- The user turns this ring to set how stiffly a microscope's coarse focus knob moves, so that the stage doesn't sink.
- It sits on the drive's axis. Positions are from the stand's mid-plane, outwards.
- It screws onto a fixed brass sleeve, M18 x 1, threaded from 68.5 to 81.5 mm.
- It presses a wave washer (30 mm across, 0.5 mm thick as fitted, 150 N) at 81.5 to 82 mm. That bears on a friction washer, 32 mm across, at 82 to 84 mm, which is keyed to the sleeve.
- Room: the stand's side lies at 69 mm, with a spot-face 56 mm across round the drive's axis at 67.5 mm, and the rim of the 57 mm knob at 83.5 mm.
- A third of a turn backwards must ease the knob. Fingers do this, or a 3 mm bar if it is tight.
- Bare hands, isopropanol wipes.
- Quantity: 100 a year, one per instrument.

Fingers have to turn this ring in a 14.5 mm gap between stand and knob. It is turned and tapped in 6061 aluminium, then anodised against wear and wiping.

- **Width:** 13.5 mm, from 69.5 to 83 mm. That leaves 2 mm to the stand and 0.5 mm to the knob's rim. A third of a turn backwards moves it 0.33 mm, so it still clears the stand.
- **Grip:** 51 mm across, with six scallops 1.8 mm deep from a 12 mm cutter. The ring stays inside the 57 mm knob, and the scallops give fingertips an edge to push on.
- **Bar hole:** 3.2 mm wide and 8 mm deep, on a land between two scallops, for a ring that fingers can't free. A 3 mm hole would have no play for the 3 mm bar, and anodising would narrow it a little more.
- **Recess:** 33 mm across and 1.5 mm deep in the outer end. It holds the wave washer and half the friction washer's thickness.
- **Thread:** 12 mm long, up to the recess.

The outer end steps down to 45 mm.

CAD program (OpenSCAD, mm):

```openscad
// Tension ring.

$fn = 96;
eps = 0.01;

WAVE_T = 0.5;  // a wave washer as fitted
RING_D = 51;
RING_Z = [69.5, 83];
RING_CUTTER = 12;
SLEEVE_THREAD = 18;
HUB_Z = [84, 90];
FRICTION_T = 2;

low = RING_Z[0];
high = RING_Z[1];
shoulder = high - 3;
rounding = 1;

module bore(d, span) {
    translate([0, 0, span[0]])
        cylinder(d = d, h = span[1] - span[0]);
}

// Grip flutes round a diameter.
module flutes(d, span, count, cutter, depth) {
    for (k = [0 : count - 1])
        rotate([0, 0, (k + 0.5) * 360 / count])
            translate([(d + cutter) / 2 - depth, 0, 0])
                bore(cutter, span);
}

module blank() {
    rotate_extrude() {
        // rim with rounded edges
        hull() {
            translate([0, low])
                square([RING_D / 2 - rounding, shoulder - low]);
            for (z = [low + rounding, shoulder - rounding])
                translate([RING_D / 2 - rounding, z])
                    circle(r = rounding);
        }
        translate([0, low])
            square([(RING_D - 6) / 2, high - low]);
    }
}

difference() {
    blank();
    bore(SLEEVE_THREAD, [low - eps, high + eps]);
    bore(33, [HUB_Z[0] - FRICTION_T - WAVE_T, high + eps]);
    flutes(RING_D, [low + 2, high + eps], 6, RING_CUTTER, 1.8);
    // for a 3 mm tommy bar, with play
    translate([-RING_D / 2 - eps, 0, low + 5])
        rotate([0, 90, 0])
            cylinder(d = 3.2, h = 8 + eps);
}
```
